Closes the rear of a walking robot's torso and gives access to its battery. Datum: torso underside z = 0, middle x = 0; depth counts from the shell's rear rim.

- Rim outline, half-widths: 36 at z = 0, 60 from z = 40 to 133, 40 at z = 154. The shell wall is 2.4.
- Shell inserts for M3 × 8 cap screws: (±50, 43), (±50, 85), (±50, 127), (±34, 144).
- Must pass through while the plate stays on: battery, 86 wide, z = 93 to 113; its plug at (14, 72); a fuse holder, 20 × 10, at (-20, 82). A separate lid, held by M3 screws, covers them and must not go on upside down. Two ribs along its sides reach 2 into the opening and end 0.3 short of its top and bottom.
- Main switch: snap-in rocker, cut-out 28.5 × 22, at (-22, 42). Its rim is 31 × 25, and its raised end stands 6.2 beyond the plate's face.
- The main board stands 3 beyond the rim at z = 120 to 121, out to x = ±52.5. Its two rear supports stand 3.5 beyond the rim at z = 113 to 120, from x = 34 to 43 on each side.
- The torso needs air.
- The 2.1 kg robot falls on its back; no cap screw may stand out.
- 100 a year.

The board reaches 3 mm past the rim and its rear supports 3.5 mm, so a thin flat sheet won't do. I make the plate 6 mm thick and pocket it 3.6 mm deep from inside, which leaves a 2.4 mm wall. The board's edge clears that wall by 0.6 mm, but its two rear supports would clear it by only 0.1 mm, too little for printed parts. So the pocket goes 0.4 mm deeper behind them, from x = 33 to 44 on each side and from the hatch up to z = 121; that leaves a 2 mm wall and a 0.5 mm gap. The plate is PLA, printed face down, with supports in the counterbores.

A 4 mm bevel runs round the outer edge, against knocks. The eight cap screws sit 3.6 mm deep in 7 mm counterbores, below the face, and 11 mm bosses thicken the plate round them. Two small lips inside the shell's walls locate it before the screws go in.

One hatch, 89 mm wide from z = 60 to 113.5, uncovers battery, plug and fuse together. The lid's two inserts sit at z = 55 and 127. That is 5 mm below the hatch and 13.5 mm above it, so when a reversed lid's screws line up, its ribs sit 8.5 mm too high and land on the plate.

The rocker snaps into the thin wall under the hatch. Beside it are six upright slots, 2.5 × 20 mm, for air.

The rocker stands 6.2 mm out, so without a guard a fall on the back would land on it and could switch the robot off or break the switch. A rib stands at each end of the rocker, 7 mm high and 4 mm thick, at x = -40.5 and -3.5 from z = 30 to 48. The ribs stand 0.8 mm higher than the rocker, so a flat floor meets them first. They are printed apart and glued on, as the plate prints face down; the program shows them in place.

The part in build123d (millimetres):

```python
"""Back plate. The shell's rear rim is at y = 52 and the outside faces +y; x and z are as in the brief."""

from collections import namedtuple
from build123d import *

WALL = 2.4
PLAY = 0.2
LEAD_IN = 0.4
INSERT_D = 4
INSERT_HOLE = 6.5
BOSS_D = 9
Screw = namedtuple("Screw", "clear recess")
M3 = Screw(3.4, 6.2)
THIN_GRIP = 2
TORSO_HALF, TORSO_H, TORSO_END, PANEL_T, PANEL_BEVEL, PANEL_RIM = 60, 154, 52, 6, 4, 6
TORSO_FRONT = [(36, 0), (TORSO_HALF, 40), (TORSO_HALF, 133), (40, TORSO_H)]
PANEL_HOLES = [(50, 43), (50, 85), (50, 127), (34, 144)]
PANEL_RECESS = 7
PANEL_GRIP = 2.4
PANEL_LIP_Z = (50, 66)
HATCH_HALF = 44.5
HATCH_Z = (60, 113.5)
HATCH_SCREW_Z = (55, 127)  # unequally far from the hatch, so that the lid fits one way up only
SUPPORT_X, SUPPORT_TOP, SUPPORT_DEEPER = (33, 44), 121, 0.4  # the pocket goes this much deeper behind the main board's rear supports
ROCKER_AT = (-22, 42)
ROCKER_CUT = (28.5, 22)
GUARD_XS, GUARD_Z, GUARD_T, GUARD_H = (-40.5, -3.5), (30, 48), 4, 7  # ribs that stand higher than the rocker; printed apart and glued on
VENT_XS, VENT_Z, VENT_W = range(8, 39, 6), (32, 52), 2.5
X, Y, Z = Vector(1, 0, 0), Vector(0, 1, 0), Vector(0, 0, 1)
CUT, SIDES = Mode.SUBTRACT, (1, -1)


def at(origin, way=Z, across=None):
    """A place whose z points along way, and whose x along across."""
    return Plane(origin, x_dir=across, z_dir=way).location


def both(half):
    """The whole outline, from its half at +x."""
    return half + [(-x, y) for x, y in reversed(half)]


def span(half, middle=0):
    return middle - half, middle + half


def block(xs, ys, zs, mode=Mode.ADD):
    with Locations((sum(xs) / 2, sum(ys) / 2, sum(zs) / 2)):
        Box(abs(xs[1] - xs[0]), abs(ys[1] - ys[0]), abs(zs[1] - zs[0]), mode=mode)


def rounds(spots, d, height, mode=Mode.ADD):
    """A cylinder at each place, up its z or, with a negative height, down."""
    with Locations(*spots):
        Cylinder(d / 2, abs(height), align=(Align.CENTER, Align.CENTER, Align.MIN if height > 0 else Align.MAX), mode=mode)


def seats(spots, d, depth, lead=LEAD_IN):
    """A blind bore with a chamfered mouth, down from each place."""
    rounds(spots, d, -depth, CUT)
    with Locations(*spots):
        Cone(d / 2, d / 2 + lead, lead, align=(Align.CENTER, Align.CENTER, Align.MAX), mode=CUT)


def lower(spots, depth):
    return [spot * Pos(0, 0, -depth) for spot in spots]


def screw_holes(screws, kind, grip, sink=0):
    """Clearance under the heads of these screws, and a counterbore above."""
    rounds(screws, kind.clear, -grip, CUT)
    if sink:
        rounds(screws, kind.recess, sink, CUT)


def insert_holes(screws, grip):
    rounds(lower(screws, grip), INSERT_D, -INSERT_HOLE, CUT)


HATCH_SCREWS = [at((0, TORSO_END + PANEL_T + THIN_GRIP, z), Y) for z in HATCH_SCREW_Z]
ROCKER = at((ROCKER_AT[0], TORSO_END + PANEL_T, ROCKER_AT[1]), Y, X)


def panel_screws(end, holes=PANEL_HOLES):
    return [at((x, end * (TORSO_END + PANEL_GRIP), z), Y * end) for x, z in both(holes)]


def torso_outline(y, inset=0):
    with BuildSketch(Plane.XZ.offset(-y)) as outline:
        Polygon(*both(TORSO_FRONT), align=None)
        if inset:
            offset(amount=-inset, kind=Kind.INTERSECTION)
    return outline.sketch


def panel(end):
    """What front and back plates share: a bevelled octagon, pocketed inside, on eight sunk screws and two lips."""
    screws = panel_screws(end)
    with BuildPart() as plate:
        extrude(torso_outline(end * TORSO_END), amount=PANEL_T, dir=Y * end)
        chamfer(plate.faces().sort_by(Axis.Y)[-1 if end > 0 else 0].edges(), PANEL_BEVEL)
        extrude(torso_outline(end * TORSO_END, PANEL_RIM), amount=PANEL_T - WALL, dir=Y * end, mode=CUT)
        rounds(lower(screws, PANEL_GRIP), PANEL_RECESS + 4, PANEL_T - 1)
        for s in SIDES:
            inside = TORSO_HALF - WALL - PLAY
            block((s * inside, s * (inside - 2)), (end * TORSO_END, end * (TORSO_END - 2)), PANEL_LIP_Z)
        screw_holes(screws, M3, PANEL_GRIP)
        seats(lower(screws, PANEL_GRIP - PANEL_T), PANEL_RECESS, PANEL_T - PANEL_GRIP)
    return plate.part


# with the battery hatch, the main switch and vents
ys = (TORSO_END, TORSO_END + PANEL_T)
with BuildPart() as plate:
    add(panel(1))
    rounds(lower(HATCH_SCREWS, THIN_GRIP), BOSS_D, -PANEL_T)
    block(span(HATCH_HALF), ys, HATCH_Z, CUT)
    for s in SIDES:  # room for the main board's rear supports
        block([s * x for x in SUPPORT_X], (ys[0], ys[1] - WALL + SUPPORT_DEEPER), (HATCH_Z[1], SUPPORT_TOP), CUT)
    with Locations(ROCKER):
        block(span(ROCKER_CUT[0] / 2 + 0.1), span(ROCKER_CUT[1] / 2), (-PANEL_T, 0), CUT)
    for x in GUARD_XS:
        block(span(GUARD_T / 2, x), (ys[1], ys[1] + GUARD_H), GUARD_Z)
    with BuildSketch(Plane.XZ.offset(-ys[1])):
        with Locations(*[(x, sum(VENT_Z) / 2) for x in VENT_XS]):
            SlotOverall(VENT_Z[1] - VENT_Z[0], VENT_W, rotation=90)
    extrude(amount=PANEL_T, mode=CUT)
    insert_holes(HATCH_SCREWS, THIN_GRIP)

result = plate.part
```
